Two fans cool the chamber floor of a benchtop centrifuge through a pair of these, one on each side of the drive. We need 800 a year.

Measure x outward and y back from the spin axis, and depth down from the floor's flat underside.

- Floor: aluminium, 15 mm thick, y −146 to +146, with M4 threads at x 80, y ±45 and ±132. Screws come from below, through a 1 mm baffle that they clamp underneath.
- Heat: two thermoelectric modules stand on the floor at x 40 to 80. They give off 36 W each, plus about 10 W pumped from the chamber.
- Air: a duct at y 147 sucks through a window 60 mm wide, centred on x 85, from 1.5 to 51.5 mm deep. Air must not slip in from the side or from below on its way.
- Room: the drive's flange reaches x 50, the chamber's legs begin at x 135, and the chassis lies 121 mm down.

Air takes the easiest way, and between open fins it would enter near the duct and miss the front half. So this is a closed hollow section, open only at its ends. Extrusion makes that in one piece: 6063-T6, sawn to 292 mm, the floor's full depth, and drilled.

The section is 62 × 53 mm. Seven 2 mm fins, the outer two serving as walls, leave six channels of 8 × 43 mm. Their surface is 6 × 102 × 292 mm = 0.18 m². With 82 W and some 25 W/m²K, it runs about 82 / (25 × 0.18) = 18 K above the air, an estimate to be tested.

The modules stand over its inner edge, so the base is 7 mm thick to carry heat sideways to the outer fins.

The four 4.5 mm holes run down the middle of one channel, 5 mm off centre. The fins on either side take the screws' clamping force, and none is cut.

CAD program (OpenSCAD, mm):

```openscad
// Heat sink. x = 0 is its middle, 85 mm outward from the spin axis; z = 0 is the floor's underside, and z points up.

$fn = 96;

PLATE = [318, 292];
SINK_H = 53;
SINK_BASE = 7;
SINK_FLOOR = 3;
SINK_SCREW_Y = [-132, -45, 45, 132];
SINK_SCREW_D = 4.5;
FINS = 7;
FIN_T = 2;
FIN_PITCH = 10;
SINK_W = (FINS - 1) * FIN_PITCH + FIN_T;
eps = 0.01;

module sink_section() {
    channel_w = FIN_PITCH - FIN_T;
    channel_h = SINK_H - SINK_BASE - SINK_FLOOR;

    difference() {
        translate([-SINK_W / 2, -SINK_H])
            square([SINK_W, SINK_H]);
        for (i = [0 : FINS - 2])
            translate([(i - (FINS - 2) / 2) * FIN_PITCH - channel_w / 2, -SINK_BASE - channel_h])
                square([channel_w, channel_h]);
    }
}

module sink_holes() {
    for (y = SINK_SCREW_Y)
        translate([-FIN_PITCH / 2, y, -SINK_H - eps])
            cylinder(d = SINK_SCREW_D, h = SINK_H + 2 * eps);
}

difference() {
    rotate([90, 0, 0])
        linear_extrude(PLATE[1], center = true)
            sink_section();
    sink_holes();
}
```
